Please design the panel through which a welding robot gets its power, signals and air. Positions are x, y in mm from its centre.

- It closes a sheet-steel wall, 296 × 208 outside with 6 mm corners, and is joined to it permanently.
- Four M6 posts behind it at ±128, ±85 carry it. They are steel, 10 mm across flats, and are screwed into the robot's earthed base.
- Two plug sockets at (88, 0) and (28, 0): body 34 × 108, flange 43 × 140, four M4 screws on 32 × 130.
- A removable lid centred on (−80, 0), held by four M4 screws on 90 × 118. A circuit board 76 × 104 comes out with it.
- Air fitting M10×1 at (−10, −40); grease outlet M12×1 at (−10, 55).

Nobody can reach behind the panel once it is on. It takes the push and pull of the plugs, in a dusty welding shop. We build 300 a year.

Since nobody can hold a nut behind the panel, every fitting must screw into the panel itself. That sets the thickness: 4 mm of S235 gives an M4 screw 5.7 turns and the M10×1 and M12×1 fittings four turns each. The steel also welds to the wall.

The outline and all windows are laser-cut in one go, and the threads are drilled and tapped in a jig afterwards. The socket windows are 36 × 112 mm, 1 mm clear of each body at the sides and 2 mm at the ends. A 24 mm bar remains between them. The board's window is 80 × 108 mm, 2 mm larger than the board on every side, and leaves 50 mm to the nearer socket window. Both fittings use that strip.

Four 6.6 mm holes take the screws into the posts. Powder coat goes on after the wall is welded to the panel. Before that, all tapped holes are plugged, since powder would jam the screws and fittings, and a 14 mm spot round each post hole is masked on the back. The posts must meet bare steel there, because they earth the panel.

The part in build123d (millimetres):

```python
"""Connector plate."""

import math
from collections import namedtuple
from build123d import *

STOCK = 3  # on the machined faces of castings
LEAD_IN = 0.6  # chamfer on seats and spigots
PITCH = {3: 0.5, 4: 0.7, 5: 0.8, 6: 1, 8: 1.25, 10: 1.5, 12: 1.75, 14: 2, 16: 2}
CLEAR = {3: 3.4, 4: 4.5, 5: 5.5, 6: 6.6, 8: 9, 10: 11, 12: 13.5, 14: 15.5}
CENTRE = [(0, 0)]
UP = (Align.CENTER, Align.CENTER, Align.MIN)


def top(z, x=0, y=0):
    return Plane((x, y, z), (1, 0, 0), (0, 0, 1))


def grid(width, height, x=0, y=0):
    return [(x + i * width / 2, y + j * height / 2) for i, j in ((-1, -1), (1, -1), (1, 1), (-1, 1))]


def box(x0, x1, y0, y1, r=0):
    return [(x0, y0, r), (x1, y0, r), (x1, y1, r), (x0, y1, r)]


def edges_of(corners):
    """Lines (a, b, None) and arcs (a, b, centre) round corners (x, y) or (x, y, radius)."""
    turns = []
    for before, corner, after in zip(corners[-1:] + corners[:-1], corners, corners[1:] + corners[:1]):
        p, r = Vector(corner[:2]), corner[2] if len(corner) > 2 else 0
        u, v = (Vector(before[:2]) - p).normalized(), (Vector(after[:2]) - p).normalized()
        half = math.radians(u.get_angle(v)) / 2
        turns.append((p + u * (r / math.tan(half)), p + v * (r / math.tan(half)), p + (u + v).normalized() * (r / math.sin(half))) if r else (p, p, None))
    edges = [e for turn, after in zip(turns, turns[1:] + turns[:1]) for e in (turn, (turn[1], after[0], None))]
    return [e for e in edges if (e[1] - e[0]).length > 1e-5]


def outline(plane, corners):
    with BuildSketch(plane) as sketch:
        with BuildLine():
            for a, b, c in edges_of(corners):
                Line(a, b) if c is None else ThreePointArc(a, c + ((a + b) / 2 - c).normalized() * (a - c).length, b)
        make_face()
    return sketch.sketch


def prism(plane, corners, height, taper=0, mode=Mode.ADD):
    extrude(outline(plane, corners), amount=height, dir=plane.z_dir, taper=taper, mode=mode)


def posts(plane, spots, d, height, taper=0, mode=Mode.ADD):
    with Locations(*[plane.location * Pos(*spot) for spot in spots]):
        if taper:
            Cone(d / 2, d / 2 - height * math.tan(math.radians(taper)), height, align=UP, mode=mode)
        else:
            Cylinder(d / 2, height, align=UP, mode=mode)


Holes = namedtuple("Holes", "note plane spots d depth kind pitch through above", defaults=("drill", 0, False, 0))
Seat = namedtuple("Seat", "note plane d depth cored above fit spots lead", defaults=(0, STOCK, False, CENTRE, True))
LeadIn = namedtuple("LeadIn", "note plane d spots", defaults=(CENTRE,))
Pocket = namedtuple("Pocket", "note plane corners depth above band", defaults=(0, STOCK, 0))
Facing = namedtuple("Facing", "note plane corners above band", defaults=(STOCK, 0))


def tapped(note, plane, spots, size, depth, through=False, pitch=None, above=0):
    return Holes(note, plane, spots, size, depth, "tap", pitch or PITCH[size], through, above)


def machine(cuts):
    for cut in cuts:
        depth = getattr(cut, "depth", 0)
        if isinstance(cut, (Pocket, Facing)):
            prism(cut.plane.offset(-depth), cut.corners, depth + cut.above, mode=Mode.SUBTRACT)
        elif not isinstance(cut, LeadIn):
            posts(cut.plane.offset(-depth), cut.spots, cut.d, depth + cut.above, mode=Mode.SUBTRACT)
        if isinstance(cut, LeadIn) or isinstance(cut, Seat) and cut.fit and cut.lead:
            posts(cut.plane.offset(-LEAD_IN), cut.spots, cut.d, LEAD_IN, -45, Mode.SUBTRACT)


BOX_POSTS = grid(256, 170)
DRAIN_THREAD = (12, 1)
BOX_W, BOX_H, BOX_T, BOX_BEND = 296, 208, 2, 4
PLATE_T = 4
PLATE_OUTLINE = box(-BOX_W / 2, BOX_W / 2, -BOX_H / 2, BOX_H / 2, BOX_BEND + BOX_T)
SOCKETS, SOCKET_CUTOUT, SOCKET_HOLES = [(88, 0), (28, 0)], (36, 112), (32, 130)  # heavy-duty connectors, size 24B: power, signals
SOCKET_SCREWS = [spot for x, y in SOCKETS for spot in grid(*SOCKET_HOLES, x, y)]
AIR_INLET, AIR_THREAD, DRAIN_OUTLET = [(-10, -40)], (10, 1), [(-10, 55)]
BOARD_W = 76
BOARD_L = 104
BOARD_X = -80
LID_SCREWS = grid(90, 118)
LID_OPENING = box(-BOARD_W / 2 - 2, BOARD_W / 2 + 2, -BOARD_L / 2 - 2, BOARD_L / 2 + 2, 3)
LID_WINDOW = [(BOARD_X + x, y, r) for x, y, r in LID_OPENING]
PLATE_CUTS = [tapped("connector screws", top(PLATE_T), SOCKET_SCREWS, 4, PLATE_T, True), tapped("lid screws", top(PLATE_T, BOARD_X), LID_SCREWS, 4, PLATE_T, True),
              tapped("air inlet", top(PLATE_T), AIR_INLET, AIR_THREAD[0], PLATE_T, True, AIR_THREAD[1]), tapped("grease outlet", top(PLATE_T), DRAIN_OUTLET, DRAIN_THREAD[0], PLATE_T, True, DRAIN_THREAD[1])]


def socket_cutout(x, y):
    return box(x - SOCKET_CUTOUT[0] / 2, x + SOCKET_CUTOUT[0] / 2, y - SOCKET_CUTOUT[1] / 2, y + SOCKET_CUTOUT[1] / 2, 2)


with BuildPart() as plate:
    prism(top(0), PLATE_OUTLINE, PLATE_T)
    for window in [LID_WINDOW, *(socket_cutout(*spot) for spot in SOCKETS)]:
        prism(top(0), window, PLATE_T, mode=Mode.SUBTRACT)
    posts(top(0), BOX_POSTS, CLEAR[6], PLATE_T, mode=Mode.SUBTRACT)
    machine(PLATE_CUTS)

result = plate.part
```
